- Carries the live contacts of three poles 20 mm along x in a 415 V switch deck, and insulates them from the steel slide that drives it.
- Datum: middle pole, on the mid-plane of a 3 mm strip. This part lies below the strip; a cap closes the other side.
- Channel: 18.6 mm wide, 16 deep, with rubber stops at x = -80 and 68.3.
- Three blade packs, 9 mm wide and 6.8 high, cross it at x = -69, -19 and 31. They lift 0.5 mm in use. The pinch plate on the back of each has ears, 14 mm wide over the middle 10 mm. Behind each is a spring, 8 mm in diameter and 5.8 long, centred at y = -1 and pressing with up to 54 N.
- The slide, 30 to 33 mm below the datum, has a window 18 x 11.6 mm centred at x = -15.5. The way to it is a slot in the channel's 3 mm floor, 13.6 mm wide, from x = -28.3 to 17.3.
- Three 2.9 mm screws come through cap and strip at x = -44, 6 and 43, and end 10 mm below the datum. Two keys under the strip, 3 x 11.8 mm and 2.5 high, centred at x = -51.1 and 13.1, locate this part.
- If a contact welds, the slide pulls with (15.8 + 6) N m / 28 mm = 780 N.
- Arcs burn close by.
- 24,000 a year.

Contacts and steel slide must never touch, so one piece of insulation holds the blades and also reaches down to the slide. It is compression-moulded in BMC, which does not melt beside an arc.

- **Bar:** 127.7 x 18 x 14.3 mm, with 0.3 mm of play at each side of the channel and 0.2 below.
- **Pockets:** 9.5 mm wide, 14.5 at the ears, and 7.8 deep, which gives each pack 1 mm to lift where it needs 0.5. The 8.8 mm spring wells leave a floor of 1.7 mm.
- **Post:** 18 x 11 mm at its root and, with draft, 17.7 x 10.7 in the slide's window, reaching 1 mm past the slide. With a welded contact its root sees 780 N x 15.7 mm / (11 x 18² / 6) = 21 MPa.
- **Hollow end:** the post is cored 11 mm deep with 3 mm walls, so that it cures evenly. The core stops 7 mm short of the root, where the bending is greatest.

Three 2.5 mm holes take thread-cutting screws from the cap. Four cores in the bar, 9.5 x 12 mm and 11 deep, keep its walls thin; the strip's keys enter two of them.

CAD program (build123d, mm):

```python
"""Carrier. Its post, behind the middle pole, keys into the slide."""

from collections import namedtuple
from build123d import *

CUT = Mode.SUBTRACT
SIDES = (1, -1)
Spring = namedtuple("Spring", "outside wire coils free fitted")
DRAFT = 0.5
SET_DRAFT = 1
ROOT = 1
RIB_ROOT = 0.6
PLAY = 0.3  # between moulded faces that slide
SET_PILOT = {2.9: 2.5, 4.2: 3.7}  # in thermosets, for thread-cutting screws
DECK_LEFT = -91
DECK_WALL = 3
POLE_PITCH = 50
POLES = (-POLE_PITCH, 0, POLE_PITCH)
CHAMBER_DEPTH = 16
TONGUE_LEFT = -5.5
BUFFER_T = 6
BUFFER_WALL = 5
BLADE_T = 3
BLADE_H = 4.5
BLADE_HALF = 22
BLADE_GAP = 3
BLADE_LIFT = 1
OPEN_GAP = 9
HORN_W = 3
HUMP_Y = 3
HUMP_H = 0.3
BLADE_ROW = ((BLADE_T, 0), (0, 180), (-BLADE_T, 0))  # place and turn of a pack's blades, the leading one first
PACK_W = len(BLADE_ROW) * BLADE_T
PACKS = [x + TONGUE_LEFT - OPEN_GAP - PACK_W / 2 for x in POLES]
PINCH_T, PINCH_HALF, EAR_W, EAR_HALF = 2, BLADE_HALF - HORN_W - 0.2, 14, 5
PACK_H, PACK_SPRING_Y = BLADE_H + HUMP_H + PINCH_T, HUMP_Y / len(BLADE_ROW)  # the spring stands over the middle of the humps on the three blades' backs
CONTACT_SPRING = Spring(8, 1.1, 2, 7.7, 5.8)  # 43 N open, 54 N closed
CARRIER_LEFT = DECK_LEFT + BUFFER_WALL + BUFFER_T + PLAY
CARRIER_RIGHT = 48
CARRIER_HALF = 9
CARRIER_SCREWS = [(x, 0) for x in (-44, 6, 43)]
CARRIER_BACK, CARRIER_CORE, CORE_HALF, CORE_DEPTH = CHAMBER_DEPTH - 0.2, (5.5, 15), 6, 11
POST_LEFT, POST_RIGHT, POST_W, POST_R = -24.5, -6.5, 11, 2
SLIDE_Z, SLIDE_T = -30, 3


def rect(z, x0, x1, y0, y1, r=0):
    with BuildSketch(Plane.XY.offset(z), mode=Mode.PRIVATE) as sketch:
        with Locations(((x0 + x1) / 2, (y0 + y1) / 2)):
            Rectangle(abs(x1 - x0), abs(y1 - y0))
        if r:
            fillet(sketch.vertices(), r)
    return sketch.sketch


def circles(z, diameter, *centres):
    with BuildSketch(Plane.XY.offset(z), mode=Mode.PRIVATE) as sketch:
        with Locations(*(centres or [(0, 0)])):
            Circle(diameter / 2)
    return sketch.sketch


def outline(z, corners, r=0, plane=Plane.XY):
    with BuildSketch(plane.offset(z), mode=Mode.PRIVATE) as sketch:
        Polygon(*corners, align=None)
        if r:
            fillet(sketch.vertices(), r)
    return sketch.sketch


def drafted(sketch, amount, angle=DRAFT, mode=Mode.ADD, r=0):
    """Extrudes a level sketch up or down, with walls that lean in by the draft angle and a far edge rounded to r."""
    features = []
    for face in sketch.faces():
        with BuildPart(mode=Mode.PRIVATE) as feature:
            extrude(face, amount, dir=(0, 0, 1))
            draft(feature.faces().filter_by(Plane.XY, reverse=True), Plane(face.center(), z_dir=(0, 0, amount)), angle)
            if r:
                fillet(feature.edges().group_by(Axis.Z)[-1 if amount > 0 else 0], r)
        features.append(feature.part)
    add(features, mode=mode)


def inside_corners(part):
    """The edges at which two faces meet in a sharp hollow."""
    sides = {}
    for face in part.faces():
        for edge in face.edges():
            sides.setdefault(edge, []).append(face.normal_at(edge @ 0.5))
    return ShapeList(edge for edge, normals in sides.items() if normals[0].cross(normals[-1]).dot(edge % 0.5) < -0.2)


def post_outline(z, grow=0, left=0, right=0):
    """The post's outline or, with a negative grow, that of its core."""
    return rect(z, POST_LEFT - grow - left, POST_RIGHT + grow + right, -POST_W / 2 - grow, POST_W / 2 + grow, POST_R)


def pinch_outline(z, play=0):
    side, ear, end, shoulder = PACK_W / 2 + play, EAR_W / 2 + play, PINCH_HALF, EAR_HALF + play
    quarter = [(ear, shoulder), (side, shoulder), (side, end)]
    upper = quarter + [(-x, y) for x, y in reversed(quarter)]
    return outline(z, upper + [(-x, -y) for x, y in upper], PINCH_T / 2)


def carrier_bar(z):
    return rect(z, CARRIER_LEFT, CARRIER_RIGHT, -CARRIER_HALF, CARRIER_HALF, 1.5)


def carrier_half(way):
    """Half a contact carrier, about the strip's mid-plane at z = 0, with pockets for three packs of blades and their springs."""
    face, (near, far) = way * BLADE_GAP / 2, CARRIER_CORE
    with BuildPart() as half:
        drafted(carrier_bar(face), way * CARRIER_BACK - face, SET_DRAFT, r=ROOT)
        for x in PACKS:
            drafted(Pos(x, 0) * pinch_outline(face, 0.25), way * (PACK_H + BLADE_LIFT), SET_DRAFT, CUT)
        wells = circles(face, CONTACT_SPRING.outside + 0.8, *[(x, way * PACK_SPRING_Y) for x in PACKS])
        drafted(wells, way * (PACK_H + CONTACT_SPRING.fitted), SET_DRAFT, CUT)
        for x, _ in CARRIER_SCREWS[:2]:
            for s in SIDES:
                drafted(rect(face, x + s * near, x + s * far, -CORE_HALF, CORE_HALF, 1.5), way * CORE_DEPTH, SET_DRAFT, CUT, ROOT)
    return half.part


end = SLIDE_Z - SLIDE_T - ROOT
with BuildPart() as carrier:
    add(carrier_half(-1))
    drafted(post_outline(-CARRIER_BACK), end + CARRIER_BACK, r=RIB_ROOT)
    fillet(inside_corners(carrier.part).group_by(Axis.Z)[0], ROOT)
    drafted(post_outline(end, -DECK_WALL), CORE_DEPTH, SET_DRAFT, CUT, ROOT)
    drafted(circles(-BLADE_GAP / 2, SET_PILOT[2.9], *CARRIER_SCREWS), -9.5, mode=CUT)

result = carrier.part
```
